An adjustable screw limits how far a gripper opens, and this part holds that screw. It spans the front ends of two side plates.

Measured from the piston rod's axis: the plates offer flat pads 12 mm wide, each with an M4 thread 12.8 mm from the axis, one on either side. The plates' outer faces are 17 mm from the axis. The stop screw is M8 × 1.25 on the axis itself, locked from the front by a thin nut on a 13 mm washer. At each opening the rod pushes the screw forward, away from the plates, with up to 393 N. The closed jaws stand 13 mm to each side of the axis, across the line of the M4 threads. Water and oil get on it. Six hundred are needed yearly.

It is a small beam, pushed in the middle and held by a screw at each end. C45 steel, milled from square bar, gives a durable M8 thread that is reset often; nickel plating keeps rust off.

The beam is 34 mm long, flush with the plates, and 12 wide like their pads, so the jaws stay 7 mm away. The weakest section is at the M8 hole, where 4 mm of width remains. With 8 mm of thickness the bending stress is 393 × 25.6 / 4 / 42.7 mm³ = 59 MPa, low for this steel. The same 8 mm gives the stop screw six turns of thread.

The M4 heads are sunk 4.1 mm in 7.4 mm counterbores, so they do not stand in the way of a spanner on the lock nut.

The model, in CadQuery:

```python
"""Stop bridge. The face that lies on the cheek plates is z = 0."""

import cadquery as cq

EDGE = 0.3  # broken edges and lead-ins
BODY_H = 34
M4_CLOSE = 4.3
M4_HEAD_BORE, M4_HEAD_DEPTH = 7.4, 4.1  # over a fine hole, so the head has more room than the shank
BRIDGE_W, BRIDGE_T, BRIDGE_SCREW_Z = 12, 8, 12.8
STOP_D = 8

bridge = (
    cq.Workplane("XY")
    .box(BODY_H, BRIDGE_W, BRIDGE_T, centered=(True, True, False))
    .edges("|Z")
    .chamfer(EDGE)
    .faces(">Z")
    .workplane()
    .cskHole(STOP_D, STOP_D + 2 * EDGE, 90)
    .faces(">Z")
    .workplane()
    .pushPoints([(-BRIDGE_SCREW_Z, 0), (BRIDGE_SCREW_Z, 0)])
    .cboreHole(M4_CLOSE, M4_HEAD_BORE, M4_HEAD_DEPTH)
)

result = bridge
```
